Each motor of the drone sits on a mount that is clamped to the end of a 35 mm arm tube. Design the upper half of that clamp. Take x along the tube from the motor's axis, outward positive, with z = 0 at the tube's centre. The tube ends at x = −51. The lower saddle runs from x = −90 to −48, is 60 mm wide and has its top face at z = 0. Its four M3 threads are at x = −83 and −71, y = ±25.5, and take screws 14 mm long. A 1 mm foam gasket lies between the halves.

Full thrust is 150 N upward at the motor, which presses the tube up against this part's inner end with about 330 N. Spray must not enter the tube's open end. 600 a year.

The part is an arch with two ears, with the same outline along its whole length, so it is milled standing on end from 6061-T6 flat bar.

The arch is 3 mm thick over the 35 mm tube. The ears start at z = 0.7, not at zero. The screws can therefore pull the cap onto the tube before metal meets metal, and the foam is squeezed from 1 to 0.7 mm.

The bore stops at x = −51. The last 3 mm stay solid and close the upper half of the tube's end. The ears are 6.3 mm thick, and a 14 mm screw has 7 mm left for the thread below. A 5.2 mm fillet joins arch and ear. It ends 22.6 mm from the middle, just inside the 5.5 mm screw heads, so they sit flat.

CAD program (OpenSCAD, mm):

```openscad
// Mount cap.

$fn = 128;

CLEAR = 3.4;  // M3
TUBE_D = 35;
NECK_END = -90;
NECK_ROOT = -48;
TUBE_END = -51;
NECK_D = 41;
NECK_W = 60;
NECK_EAR = 7;
NECK_GAP = 0.7;
NECK_SCREWS = [for (x = [-83, -71], y = [-25.5, 25.5]) [x, y]];
EAR_R = 1;
FILLET_R = 5.2;
eps = 0.01;

// The section of the upper half of the tube clamp: an arch with two ears, above the split.
module saddle() {
    intersection() {
        offset(r = -FILLET_R) offset(delta = FILLET_R) {
            circle(d = NECK_D);
            offset(r = EAR_R)
                square([NECK_W - 2 * EAR_R, 2 * (NECK_EAR - EAR_R)], center = true);
        }
        translate([-NECK_W / 2 - 1, NECK_GAP])
            square([NECK_W + 2, NECK_D]);
    }
}

difference() {
    translate([NECK_END, 0, 0])
        rotate([90, 0, 90])
            linear_extrude(NECK_ROOT - NECK_END)
                saddle();

    translate([NECK_END - eps, 0, 0])
        rotate([0, 90, 0])
            cylinder(d = TUBE_D, h = TUBE_END - NECK_END + eps);

    for (p = NECK_SCREWS)
        translate([p[0], p[1], 0])
            cylinder(d = CLEAR, h = NECK_D / 2);
}
```
